We need the upper housing for a SCARA's outer arm, 3,000 a year, indoors, over warm motors and wiring. x runs from the elbow axis, heights from the table. The frame below ends in a nose of radius 54.5 about the quill at x = 375, and in a tail 128 wide, 74 behind the elbow. The tallest motor stands at x = 201, 60 square up to 390 and 51 across from there to 410.

A sheet panel lies level at 450 to x = 82, then falls at 15°. It has M4 nuts at (30, ±24) and, on the slope, 115 past the ridge at ±22. Its ports fill x = 42 to 173, y = ±30, and must stay reachable. A conduit elbow with a 47 mm nut stands at x = −20; the housing must lift off over it. Two more M4 threads are at (325, ±50.5), height 318. The quill's 40 mm collar comes down to 366.

The housing sits over motors and wiring, so I choose flame-retardant PC-ABS, moulded with 3 mm walls. It has to leave the mould in one pull: the skirt leans in by about 2.4° and the flanks above it by 4.5°.

The roof follows the panel, level and then falling at 15°, and rests on it at four screws. A window 144 x 62 mm frees the ports. Behind it, a slot of 52 x 78 mm lets the housing pass over the bent conduit fitting once that is turned toward the quill.

At the nose the collar dips below the roof, so the roof opens into a neck that rises to 405. It is 43.4 mm wide inside at the top, which leaves 1.7 mm round the collar. Two scoops in the flanks bring the wall down to the threads at 318, so that short screws reach them from above.

CAD program (CadQuery, mm):

```python
"""Top cover."""

import math
import cadquery as cq


def polar(r, angle, about=(0, 0)):
    return about[0] + r * math.cos(math.radians(angle)), about[1] + r * math.sin(math.radians(angle))


def both_sides(*points):
    """Each point, and its twin across a link's middle plane."""
    return [(x, side * y) for x, y in points for side in (1, -1)]


ARM2_L = 375
CLEAR = {3: 3.4, 4: 4.5, 5: 5.5, 6: 6.6}
DRAFT = 1
WINDOW_CORNER = 6
SHEET_T = 2
NOSE_R, TAIL_L, TAIL_W, TAIL_R = 60.5, 80, 140, 48
RIM_Z, SKIRT_Z, STEP_Z, ROOF_Z = 247, 319, 324, 453
SKIRT_INSET, STEP_INSET, FLANK_LEAN = 3, 6.5, 4.5
RIDGE_X, RIDGE_R, ROOF_SLOPE = 82, 60, 15
CREASE = [(-80, 422), (0, 422), (94, 419), (168, 410), (240, 394), (308, 375), (375, 356), (436, 342)]  # x and height of the line under the bevel
EAVES_INSET_TAIL, EAVES_INSET_NOSE = 28, 21.5
CREASE_BLEND, COVER_FILLET = 3, 1.5  # inside corners; outside ones have one wall more
NECK_ROWS = [(-2, 38, 15), (6, 31.5, 12), (13, 27.5, 8), (20, 25.5, 3)]  # height over the roof, radius, tilt
NECK_R, NECK_TOP = 24.7, 405
COVER_WALL = 3
SCOOP_X, SCOOP_Y, SCOOP_D, SCOOP_Z, SCOOP_SCREW_Y = 325, 57, 24, 321, 50.5
SCOOP_LIP_R, SCOOP_ROOT_R = 3, 1  # where a scoop meets the flank, outside and inside
PANEL_WINDOW_X, PANEL_WINDOW_W = (40, 184), 62
ELBOW_DUCT_X, DUCT_WINDOW_W, DUCT_WINDOW_L = -20, 52, 78  # with the conduit's elbow turned toward the quill, the cover lifts over it
ROOF_SCREWS = both_sides((30, 24))
FRAME_TOP = 308
NUT_PLATE_T = 10
NUT_PLATE_TOP = FRAME_TOP + NUT_PLATE_T
PANEL_TOP = ROOF_Z - COVER_WALL
BEND_R = 2
PANEL_RIDGE_X = RIDGE_X - COVER_WALL * math.tan(math.radians(ROOF_SLOPE / 2))
PANEL_SLOPE = cq.Location((PANEL_RIDGE_X, 0, PANEL_TOP), (0, ROOF_SLOPE, 0))
PANEL_TIP_SCREWS = both_sides((115, 22))  # they hold the slope's free end up against the cover


def drum(d, z0, z1, at):
    """A round boss or bore between two heights, at each point."""
    return cq.Workplane("XY", origin=(0, 0, z0)).pushPoints(at).circle(d / 2).extrude(z1 - z0)


def scoop(d, floor, mouth, radius, draft=DRAFT):
    """A moulded recess for a screw head, d across at its floor and rounded into it."""
    depth = mouth - floor
    cone = cq.Solid.makeCone(d / 2, d / 2 + depth * math.tan(math.radians(draft)), depth)
    return cq.Workplane(obj=cone).edges("<Z").fillet(radius).translate((0, 0, floor))


def arm2_outline():
    """Round nose about the quill, straight flanks, and a tail with two large corners."""
    corner = (TAIL_R - TAIL_L, TAIL_W / 2 - TAIL_R)
    run = ARM2_L - corner[0]
    flank = math.degrees(math.acos((TAIL_R - NOSE_R) / math.hypot(run, corner[1])) - math.atan2(corner[1], run))
    nose = both_sides(polar(NOSE_R, flank, (ARM2_L, 0)))
    start, middle, end = (both_sides(polar(TAIL_R, angle, corner)) for angle in (flank, 135, 180))
    return (
        cq.Workplane("XY")
        .moveTo(-TAIL_L, 0)
        .lineTo(*end[1])
        .threePointArc(middle[1], start[1])
        .lineTo(*nose[1])
        .threePointArc((ARM2_L + NOSE_R, 0), nose[0])
        .lineTo(*start[0])
        .threePointArc(middle[0], end[0])
        .close()
        .val()
    )


def roof_z(x):
    return ROOF_Z - max(x - RIDGE_X, 0) * math.tan(math.radians(ROOF_SLOPE))


def cover_rings(wall):
    """Closed curves round the cover, from its rim up: skirt, step, crease, and the bevel run out above the roof."""
    stations = 72
    rim = arm2_outline()
    crease = cq.Edge.makeSpline([cq.Vector(*p) for p in CREASE], parameters=[x for x, _ in CREASE])
    crease = [crease.positionAt(k / 400) for k in range(401)]
    columns = []
    for k in range(stations):
        point, along = rim.positionAt(k / stations), rim.tangentAt(k / stations)
        inward = cq.Vector(-along.y, along.x, 0)
        inward = inward * math.copysign(1, inward.dot(cq.Vector(ARM2_L / 2, 0, 0) - point))
        a, b = next((a, b) for a, b in zip(crease, crease[1:]) if b.x >= point.x)
        crease_z = a.y + (b.y - a.y) * (point.x - a.x) / (b.x - a.x)
        crease_in = STEP_INSET + (crease_z - STEP_Z) * math.tan(math.radians(FLANK_LEAN))
        eaves_in = EAVES_INSET_TAIL + (EAVES_INSET_NOSE - EAVES_INSET_TAIL) * (point.x + TAIL_L) / (TAIL_L + ARM2_L)
        past_ridge = (point + inward * eaves_in).x - RIDGE_X
        eaves_z = roof_z(RIDGE_X + (past_ridge + math.hypot(past_ridge, RIDGE_R / 2)) / 2)
        step, knee, eaves = cq.Vector(STEP_INSET, STEP_Z), cq.Vector(crease_in, crease_z), cq.Vector(eaves_in, eaves_z)
        below, above = (knee + (end - knee).normalized() * CREASE_BLEND for end in (step, eaves))
        over = eaves + (eaves - knee) * (1 / 3)
        bend = [knee] if wall else [below, (below + knee * 2 + above) * 0.25, above]
        profile = [cq.Vector(SKIRT_INSET, SKIRT_Z), step, *bend, over, cq.Vector(over.x, ROOF_Z + 30)]
        profile = [cq.Vector(wall, RIM_Z), *[p + cq.Vector(wall, -wall / 3) for p in profile]]
        columns.append([point + inward * p.x + cq.Vector(0, 0, p.y) for p in profile])
    seams = (-7, 7, 31, 41, 65)  # each curve in four lengths: tail, flank, nose, flank

    def slope(ring, k):
        return ((ring[k + 1] - ring[k - 1]) * 8 - (ring[k + 2] - ring[k - 2])) * (1 / 12)

    def length(ring, a, b):
        return cq.Edge.makeSpline(
            [ring[k] for k in range(a, b + 1)],
            tangents=[slope(ring, a), slope(ring, b)],
            parameters=[float(k) for k in range(b - a + 1)],
            scale=False,
        )

    return [[length(ring, a, b) for a, b in zip(seams, seams[1:])] for ring in zip(*columns)]


def cover_body(wall=0.0):
    """The top cover as a full solid; with a wall, the room inside it."""
    rings = cover_rings(wall)
    panels = [cq.Face.makeRuledSurface(*curves) for band in zip(rings, rings[1:]) for curves in zip(*band)]
    bottom, top = (cq.Face.makeFromWires(cq.Wire.assembleEdges(ring)) for ring in (rings[0], rings[-1]))
    body = cq.Workplane(obj=cq.Solid.makeSolid(cq.Shell.makeShell([bottom, *panels, top])))

    ridge_x, front = RIDGE_X - wall * math.tan(math.radians(ROOF_SLOPE / 2)), ARM2_L + 2 * NOSE_R
    side = (
        cq.Workplane("XZ", origin=(0, TAIL_W, 0))
        .polyline([
            (-2 * TAIL_L, 0),
            (front, 0),
            (front, roof_z(front + RIDGE_X - ridge_x) - wall),
            (ridge_x, ROOF_Z - wall),
            (-2 * TAIL_L, ROOF_Z - wall),
        ])
        .close()
        .extrude(2 * TAIL_W)
        .edges(cq.selectors.NearestToPointSelector((ridge_x, 0, ROOF_Z - wall)))
        .fillet(BEND_R + SHEET_T if wall else RIDGE_R)  # inside, it lies on the user panel's bend
    )

    def on_roof(edge):
        middle = edge.positionAt(0.5)
        return edge.geomType() != "LINE" and middle.z > roof_z(middle.x) - wall - 1

    body = body.intersect(side)
    body = body.edges().filter(on_roof).fillet(COVER_FILLET + COVER_WALL - wall)

    # The neck flares out into the roof
    rows = [(roof_z(ARM2_L) + rise - wall / 2 * tilt / ROOF_SLOPE, r - wall, tilt) for rise, r, tilt in NECK_ROWS] + [(NECK_TOP, NECK_R - wall, 0)]
    circles = [
        cq.Workplane(cq.Plane(cq.Location((ARM2_L, 0, z), (0, tilt, 0)))).circle(r).val()
        for z, r, tilt in rows
    ]
    body = body.union(cq.Workplane(obj=cq.Solid.makeLoft(circles)))
    body = (
        body.edges(cq.selectors.NearestToPointSelector((ARM2_L, 0, roof_z(ARM2_L) - wall)))
        .fillet(COVER_FILLET + wall)
    )

    recess = scoop(SCOOP_D + 2 * wall, SCOOP_Z - wall, ROOF_Z, COVER_FILLET + wall)
    for x, y in both_sides((SCOOP_X, SCOOP_Y)):
        body = body.cut(recess.translate((x, y, 0)))
    return (
        body.edges(cq.selectors.BoxSelector(
            (SCOOP_X - SCOOP_D, -TAIL_W / 2, STEP_Z),
            (SCOOP_X + SCOOP_D, TAIL_W / 2, ROOF_Z),
        ))
        .fillet(SCOOP_ROOT_R if wall else SCOOP_LIP_R)
    )


def cover_openings():
    window = (
        cq.Sketch()
        .rect(PANEL_WINDOW_X[1] - PANEL_WINDOW_X[0], PANEL_WINDOW_W)
        .vertices()
        .fillet(WINDOW_CORNER)
    )
    panel_window = (
        cq.Workplane("XY", origin=(sum(PANEL_WINDOW_X) / 2, 0, roof_z(PANEL_WINDOW_X[1]) - 2 * COVER_WALL))
        .placeSketch(window)
        .extrude(ROOF_Z - roof_z(PANEL_WINDOW_X[1]) + 3 * COVER_WALL, taper=-DRAFT)
    )
    duct_window = (
        cq.Workplane("XY", origin=(ELBOW_DUCT_X + (DUCT_WINDOW_L - DUCT_WINDOW_W) / 2, 0, PANEL_TOP - 1))
        .slot2D(DUCT_WINDOW_L, DUCT_WINDOW_W)
        .extrude(COVER_WALL + 2, taper=-3 * DRAFT)
    )
    tips = [(PANEL_SLOPE * cq.Location((x, y, COVER_WALL / 2))).toTuple()[0] for x, y in PANEL_TIP_SCREWS]
    tip_holes = cq.Workplane("XY").pushPoints(tips).cylinder(2 * COVER_WALL, CLEAR[5] / 2)
    return (
        panel_window
        .union(duct_window)
        .union(drum(CLEAR[5], PANEL_TOP - 1, ROOF_Z + 1, ROOF_SCREWS))
        .union(tip_holes)
        .union(drum(CLEAR[4], NUT_PLATE_TOP - 1, SCOOP_Z + 1, both_sides((SCOOP_X, SCOOP_SCREW_Y))))
    )


result = cover_body().cut(cover_body(COVER_WALL)).cut(cover_openings())
```
